The owner of a wall barometer corrects its reading by shifting the pressure capsule toward or away from the wall. This piece carries the capsule and does the shifting. Distances run toward the wall from the capsule's centre face.

- The capsule offers a dish 6.2 mm across and 0.15 mm deep; the joint must be permanent.
- A zinc boss holds an M4 x 0.35 internal thread from 0.9 to 2.2 mm.
- A leaf spring with a 4.2 mm hole lies in front of the boss, its front face at 0.3 mm, and pushes toward the capsule with up to 10 N.
- A threaded stop ring, 0.91 mm thick, goes on from behind and is locked with its rear face at 3.35 mm.
- Travel is 0.35 mm toward the wall and 0.24 mm away from it. The wall is at 4.0 mm and must not be touched.
- It is turned from behind with a 3 mm screwdriver blade.
- 50,000 a year.

Three things act on this piece along one axis: the capsule in front, the leaf spring behind it, and the thread. A flange 6 mm across and 0.3 mm thick serves the first two. Its front is soldered into the capsule's dish, and its back gives the leaf a rim 1 mm wide round the 4 mm shank.

Brass C260 solders well and is ductile enough to be cold headed, and the thread is rolled. At this volume that wastes less metal than turning a 6 mm bar down to 4 mm.

The shank is 3.2 mm long, so the piece ends 3.5 mm behind the capsule's face. At the end of its travel toward the wall, 0.15 mm remains. The stop ring still finds thread up to the 0.2 mm chamfer.

The slot is 0.6 mm wide and 0.8 mm deep and runs right across the end, so a 3 mm blade bears over its full width.

The part in CadQuery (millimetres):

```python
"""Adjusting screw."""

import cadquery as cq

ZERO_D = 4
ZERO_L = 3.2
ZERO_FLANGE = (6, 0.3)
ZERO_SLOT = (0.6, 0.8)

screw = (
    cq.Workplane("XY")
    .circle(ZERO_FLANGE[0] / 2)
    .extrude(-ZERO_FLANGE[1])
    .faces("<Z")
    .workplane()
    .circle(ZERO_D / 2)
    .extrude(ZERO_L)
    .faces("<Z")
    .edges()
    .chamfer(0.2)
    .faces("<Z")
    .workplane()
    .rect(ZERO_FLANGE[0], ZERO_SLOT[0])
    .cutBlind(-ZERO_SLOT[1])
)

result = screw
```
